Your part ties the tilt drive's bracket to the mast of a slab lifter. Heights are above the tilt pin, x from the mast's middle, positive to the right.

It sits on the mast's front face. The mast is ±30 wide, but its corners are rounded to 8 mm, so the face is flat only over ±22. The bracket's other plates join it:
- a shelf, from 133 to 143;
- the gearhead's plate, left face at x = 61;
- a bearing plate at x = 16 to 31, heel at 112;
- a side plate at x = -30.

A grommet with a 26 mm flange sits in the mast at x = -8, height 157, and must stay reachable.

A toothed sector of 119 mm radius swings round the tilt pin, which lies 52 behind the mast's front face, at x = 32 to 58. Don't touch it.

The pinion's axis is 51 in front of the mast's face at height 87. Its teeth push with up to 13.6 kN. 500 a year, outdoors and wet.

The joints all lie in one plane, so a flat plate of 10 mm S355, cut by laser, is enough.

The lower edge is at 112. There the nearest corner is √(52² + 112²) = 123 mm from the tilt pin, which leaves over 4 mm to the sector's teeth. It also meets the bearing plate's heel.

The right-hand arm runs out to x = 61, to the gearhead's plate, and stops at 143, level with the top of the shelf. The shelf stiffens this arm against bending forward.

Over the mast the plate continues up to 178. The tooth force tries to peel the joint off the mast. The joint is 66 mm high; a plate that ended at 143 would have only 31 mm, and about twice the force at its top and bottom edges.

A 27 mm hole leaves room round the grommet's flange.

The model, in build123d:

```python
"""Bracket back: x from the mast's middle, y up from the tilt pin, z forward from the mast's front face."""

from build123d import *

MAST = 60
LOOM_HOLE = 22
OUTLET_AT = (-8, 157)  # where the tilt motor's lead leaves the mast
FLANGE_X = 61
BACK_T = 10
BACK_FROM = 112
BACK_TO = 178
SHELF_Z = 133
SHELF_T = 10
CUT = Mode.SUBTRACT


def holes(d, places):
    with Locations(*places):
        Circle(d / 2, mode=CUT)


with BuildPart() as back:
    with BuildSketch():
        Polygon((-MAST / 2, BACK_FROM), (FLANGE_X, BACK_FROM), (FLANGE_X, SHELF_Z + SHELF_T),
                (MAST / 2, SHELF_Z + SHELF_T), (MAST / 2, BACK_TO), (-MAST / 2, BACK_TO), align=None)
        holes(LOOM_HOLE + 5, [OUTLET_AT])  # room for the grommet
    extrude(amount=BACK_T)

result = back.part
```
